- Holds a lamp above a wafer aligner's table, and closes the rear of the hood round it. The lamp throws the wafer's rim as a shadow onto a sensor 20 mm below the wafer.
- Datum: the table's top, on the light beam's axis; y to the rear, z up.
- The table ends at y = 55. Two 3 mm pins stand 5 mm out of it at x = ±27, y = 51. A 9 mm cable hole lies at x = 28, y = 41.
- The lamp's arm ends at y = 47. Its end face is 42 mm wide, from z = 25 to 35.
- The hood is bent sheet, open at the rear, 106 mm wide inside; the underside of its top is at z = 84. It is lowered from above, and its bends stray a little.
- A hand may push the hood's top with 20 N. This part's own bending may then shift the shadow by less than one pixel, 0.014 mm.
- 300 a year; 15 to 35 °C, clean air.

Lamp support and rear wall can be one piece: an upright aluminium plate of 106 x 8 x 84 mm, which fills the hood's open side but for two narrow slits beside its top, and lets no room light straight onto the sensor from behind. It is milled, so that foot and lamp face are square.

Stiffness decides the thickness. A push of 20 N at the top tilts the plate by at most 20 x 84² / (2 x 69,000 x 4,520) = 0.00023 rad. Over the 20 mm from wafer to sensor, the shadow moves 0.005 mm, about a third of a pixel.

One table pin enters a hole and the other a slot, so the lamp returns to its place after service. Four M4 screws from below hold the foot.

The arm's two screws come from the rear with their heads sunk 4.5 mm, so nothing stands out behind the table.

Over the top 30 mm, each side tapers in by 1.5 mm. This leads the hood on and takes up the stray of its bends. It leaves a slit at each upper corner, up to 1.5 mm wide, 30 mm high and 8 mm deep. The beam lies 52 mm to the side of it and 55 mm ahead, far too aslant for light to pass straight through to the sensor; a little scattered light does get in. M3 threads in the top and both sides hold the hood.

The part in build123d (millimetres):

```python
"""Sensor column. Its origin is the middle of its foot, 51 mm behind the light beam's axis."""

from build123d import *

UP = (0, 0, 1)
DOWN = (0, 0, -1)
RIGHT = (1, 0, 0)
REAR = (0, 1, 0)
SIDES = (-1, 1)
ON_FLOOR = (Align.CENTER, Align.CENTER, Align.MIN)
PITCH = {2.5: 0.45, 3: 0.5, 4: 0.7, 5: 0.8, 6: 1}
CLEARANCE = {2.5: 2.9, 3: 3.4, 4: 4.5, 5: 5.5}
COUNTERBORE = {2.5: 5, 3: 6, 4: 8, 5: 10}
THREAD_DEPTH = {2.5: 6.5, 3: 8, 4: 10}  # of blind holes
DOWEL_D = 3
DOWEL_HOLE_DEPTH = 6
DOWEL_SLOT_L, DOWEL_SLOT_DEPTH = 4, 5.5  # for the second pin of each pair
BASE_T = 10
LONG_POST_H = 265
TABLE_Z, TABLE_T = BASE_T + LONG_POST_H, 8
TABLE_TOP = TABLE_Z + TABLE_T
HOOD_W = 108
HOOD_TOP = 368
HOOD_T = 1
HOOD_SCREW_X = 26
HOOD_SIDE_SCREW_Z = 311
COLUMN_W, COLUMN_T, COLUMN_H = HOOD_W - 2 * HOOD_T, 8, HOOD_TOP - HOOD_T - TABLE_TOP
COLUMN_TAPER = (1.5, 30)  # leads the hood on and leaves room for the stray of its bends
COLUMN_SCREWS_X = (-40, -14, 14, 40)
COLUMN_DOWEL_X = 27
ARM_T = 10
ARM_Z = 308
ARM_SCREW_X = 11
ARM_SINK = 4.5


def at(point, way=UP, across=None):
    """A place whose z points along way, and whose x along across."""
    across = across or (REAR if way[0] else RIGHT)
    return Location(Plane(origin=point, x_dir=across, z_dir=way))


def drilled(points, face, d, depth):
    """Holes into the face that looks along face."""
    with Locations(*[at(p, face) for p in points]):
        Cylinder(d / 2, depth, align=(Align.CENTER, Align.CENTER, Align.MAX), mode=Mode.SUBTRACT)


def tapped(points, face, m, depth=None):
    """Blind threads, with the tap drill running on for two pitches."""
    depth = depth or THREAD_DEPTH[m]
    drilled(points, face, m - PITCH[m], depth + 2 * PITCH[m])
    drilled(points, face, m, depth)


def counterbored(points, face, m, sink, depth):
    drilled(points, face, CLEARANCE[m], depth)
    drilled(points, face, COUNTERBORE[m], sink)


def dowel_holes(points, face, depth=DOWEL_HOLE_DEPTH):
    drilled(points, face, DOWEL_D, depth)  # H7


def dowel_hole_and_slot(first, second, face, slot_depth=DOWEL_SLOT_DEPTH):
    """The hole locates the piece. The slot points at it, so that the second pin only sets the angle, whatever their distance strays."""
    dowel_holes([first], face)
    with BuildSketch(Plane(origin=second, x_dir=Vector(second) - Vector(first), z_dir=face)) as slot:
        SlotOverall(DOWEL_SLOT_L, DOWEL_D)  # H9 across
    extrude(slot.sketch, -slot_depth, mode=Mode.SUBTRACT)


with BuildPart() as column:
    Box(COLUMN_W, COLUMN_T, COLUMN_H, align=ON_FLOOR)
    chamfer(column.edges().filter_by(Axis.Y).group_by(Axis.Z)[-1], *COLUMN_TAPER, reference=column.faces().sort_by(Axis.Z)[-1])
    tapped([(x, 0, 0) for x in COLUMN_SCREWS_X], DOWN, 4)
    dowel_hole_and_slot(*[(side * COLUMN_DOWEL_X, 0, 0) for side in SIDES], DOWN)
    counterbored([(side * ARM_SCREW_X, COLUMN_T / 2, ARM_Z + ARM_T / 2 - TABLE_TOP) for side in SIDES], REAR, 4, ARM_SINK, COLUMN_T)
    for side in SIDES:
        tapped([(side * HOOD_SCREW_X, 0, COLUMN_H)], UP, 3)
        tapped([(side * COLUMN_W / 2, 0, HOOD_SIDE_SCREW_Z - TABLE_TOP)], (side, 0, 0), 3)

result = column.part
```
